A magnetron sputter source has a ring magnet and a disc magnet behind its target, in a copper cup full of cooling water. We need the piece under the magnets that joins their fields.

Heights count up from the end face of the water plug, on the cup's axis.

- The plug has an M4 hole on the axis, 10 mm deep, and two 5 mm water holes, 12.5 mm either side of it.
- Both magnets are samarium cobalt, 10 mm high, with opposite poles up. The ring is 45 mm outside and 34 mm inside, the disc 15 mm. Their undersides lie at 5 mm.
- The disc must stay central, though the ring pulls it sideways.
- Deionised water, 1.5 l/min, comes up one hole, runs round between the magnets and leaves by the other.
- The cup's bore is 46 mm.
- 60 a year.

The piece has to carry magnetic flux, so it is mild steel. It is round, so it is turned, and then drilled for the water. Bare steel would rust in the water, so it gets 25 µm of nickel.

The yoke is 45 mm across, as wide as the ring magnet, and has 0.5 mm of room all round in the cup. It fills the 5 mm under the magnets. The inner magnet's face is 177 mm², and its flux spreads out through π x 15 x 5 = 236 mm² of steel, so the steel is less densely loaded than the magnet.

A rim 1 mm high and 15.2 mm inside stops the disc magnet from sliding to the ring. The rim ends at a radius of 9 mm and the ring magnet starts at 17 mm. The 5 mm water holes lie between them, from 10 to 15 mm.

One M4 screw holds the yoke to the plug. Its head is countersunk flush, because the disc magnet lies on top of it.

The model, in CadQuery:

```python
"""Yoke. Closes the flux path behind the two magnets and centres the inner one"""

import cadquery as cq

CLEAR = {2.5: 2.9, 3: 3.4, 4: 4.5, 5: 5.5, 6: 6.6, 8: 9, 10: 11}
WATER_BORE = 5
RING_MAGNET = (45, 34)
CENTRE_MAGNET = 15
YOKE_T = 5
WATER_R = 12.5
WATER_PORTS = [(-WATER_R, 0), (WATER_R, 0)]

yoke = (
    cq.Workplane("XY")
    .circle(RING_MAGNET[0] / 2)
    .extrude(YOKE_T)
    .faces(">Z")
    .workplane()
    .circle((CENTRE_MAGNET + 3) / 2)
    .circle((CENTRE_MAGNET + 0.2) / 2)
    .extrude(1)
    .pushPoints([(0, 0)])
    .cskHole(CLEAR[4], 8.96, 90)
    .pushPoints(WATER_PORTS)
    .hole(WATER_BORE)
)

result = yoke
```
